One gear of a servo's train spins above the motor and needs an axle there. It can be held only from below, because the cover's roof is too thin for a seat.

Heights are from the servo's base. The aluminium bridge that holds the axle runs from 19.7 to 21.4 mm and has a Ø3.0 hole right through. The motor's can lies directly under it and must not be touched. The gear's underside runs at 21.6 mm and its top at 25.1 mm. Its bore is Ø1.22 mm, with a 0.25 mm countersink at the lower end, and it needs a face to run on.

At stall one mesh pushes with 57 N at 22.3 mm and the other with 20 N at 24.55 mm. The gear turns at up to 4,140 rpm in grease. Stalls recur through the servo's life. 1,500 a year.

Held at one end only, the axle is judged by bending at its foot. If both forces line up, the moment is 57 × 0.7 + 20 × 2.95 = 99 N·mm. On Ø1.2 mm (section modulus 0.170 mm³) that is about 580 MPa, which rules out soft steel. I take 100Cr6, turned, hardened and ground.

A sharp corner at the foot would raise that stress, so the axle runs into its collar in a 0.25 mm radius, which the gear's countersink clears.

The collar is Ø3.6 and 0.2 mm thick. It stops the press at the bridge's face, and its top is the face on which the gear runs at 21.6 mm. So one shoulder sets both heights.

The foot has 0.015 mm of interference in the Ø3.0 hole. It is 1.65 mm long and ends 0.05 mm above the motor's can. The axle stops at 24.4 mm, inside the gear, so it can't touch the cover.

The part in CadQuery (millimetres):

```python
"""Pin 2."""

import cadquery as cq

Z_MOTOR = 19.7
Z_BRIDGE = 21.4
EDGE = 0.15
STUD_FOOT = 3.0
STUD_PRESS = 0.015
STUD_COLLAR = 3.6
STUD_ROOT = {2: 0.25}  # radius where the thin axle meets its collar; the gear's bore is countersunk as deep, to clear it
Z_STUD_FOOT, Z_STUD_COLLAR = Z_MOTOR + 0.05, Z_BRIDGE + 0.2
AXLE_D = {1: 1.5, 2: 1.2, 3: 1.5, 4: 2.0}
STUDS = {1: 24.9, 2: 24.4}  # tops of the shouldered studs in the bridge, which end inside gears 1 and 2


def stud_profile(number):
    """Radii and heights from the tip down: the axle, the collar that is the press's stop and the gear's thrust face, and the foot."""
    axle, collar, foot, top = AXLE_D[number] / 2, STUD_COLLAR / 2, (STUD_FOOT + STUD_PRESS) / 2, STUDS[number]
    return [(axle - EDGE, top), (axle, top - EDGE), (axle, Z_STUD_COLLAR), (collar, Z_STUD_COLLAR),
            (collar, Z_BRIDGE), (foot, Z_BRIDGE), (foot, Z_STUD_FOOT + EDGE), (foot - EDGE, Z_STUD_FOOT)]


number = 2

stud = (
    cq.Workplane("XZ")
    .polyline([(0, STUDS[number]), *stud_profile(number), (0, Z_STUD_FOOT)])
    .close()
    .revolve(360, (0, 0, 0), (0, 1, 0))
)
if number in STUD_ROOT:
    # the lower of the axle's two circles
    stud = (
        stud.edges("%CIRCLE")
        .edges(cq.selectors.RadiusNthSelector(1))
        .edges("<Z")
        .fillet(STUD_ROOT[number])
    )

result = stud
```
